A UAV's camera turret, 0.32 kg and centred at most 73 mm ahead of its front bearing's middle, rolls on a hollow shaft that this fixed piece must carry and drive; a landing shock of 23 g puts 340 N on that bearing. Measured aft from the front bearing's front face, the two bearings (15 by 24 by 5 mm) begin at 0 and 20, with a 15 mm spacer between their outer rings, and the motor's stator, 40 mm across and 8 long with windings 3.6 mm longer at each end, begins at 30.5. Four rubber isolators, made for 6.5 mm holes in 3 mm sheet, hold the piece on a 70 mm circle with the sheet's rear face at 25; an angle sensor needs two M2 threads 50 mm apart on that face; the turret's stops leave room to 40.5 mm radius, and its shaft's flange ends 2 mm ahead of the datum; 60 a year.

The motor's air gap depends on the bearings and stator sharing one axis. The piece is turned from 6061, with both bearing seats and the stator's seat bored in one chucking.

The hub is 28 mm outside with a 24.02 mm bore, so the bearings slide in and are bonded. A lip at the front, open to 22 mm, stops the outer ring. Behind, a cup of 43 mm holds the stator in a 40.06 mm seat, with a 38.4 mm recess ahead of it for the windings.

Between hub and cup stands the flange, 3 mm thick as the isolators ask. Its 39.8 mm radius leaves 1.5 mm of metal outside their holes and clears the stops by 0.7 mm. The sensor's two threads are in the flange too, outside the cup. Chamfers lead the bearings and the stator into their seats.

CAD program (CadQuery, mm):

```python
"""Turret base. Z runs aft from the lip's front face, which lies 1 mm ahead of the front bearing's front face."""

import math
import cadquery as cq

DIAGONALS = (45, 135, 225, 315)
BASE_FLANGE = (23, 26)
BASE_CIRCLE = 70
GROMMET_HOLE = 6.5
BASE_OUT = [(13.5, 0), (14, 0.5), (14, BASE_FLANGE[0]), (39.8, BASE_FLANGE[0]), (39.8, BASE_FLANGE[1]), (21.5, BASE_FLANGE[1]), (21.5, 39.5)]
BASE_IN = [(11, 0), (11, 1), (12.01, 1), (12.01, 26), (12.5, 26.5), (19.2, 26.5), (19.2, 31.5), (20.03, 31.5), (20.03, 39.1), (20.4, 39.5)]
ENCODER_SCREW = 25


def polar(radius, angle):
    return radius * math.cos(math.radians(angle)), radius * math.sin(math.radians(angle))


BASE_SCREWS = [polar(BASE_CIRCLE / 2, a) for a in DIAGONALS]

base = (
    cq.Workplane("XZ")
    .polyline(BASE_OUT + BASE_IN[::-1])
    .close()
    .revolve(360, (0, 0, 0), (0, 1, 0))
)
base = (
    base.faces(">Z")
    .workplane(origin=(0, 0, 0))
    .pushPoints(BASE_SCREWS)
    .hole(GROMMET_HOLE)
)
base = (
    base.faces(">Z")
    .workplane(origin=(0, 0, 0))
    .pushPoints([(0, ENCODER_SCREW), (0, -ENCODER_SCREW)])
    .hole(2)  # M2
)

result = base
```
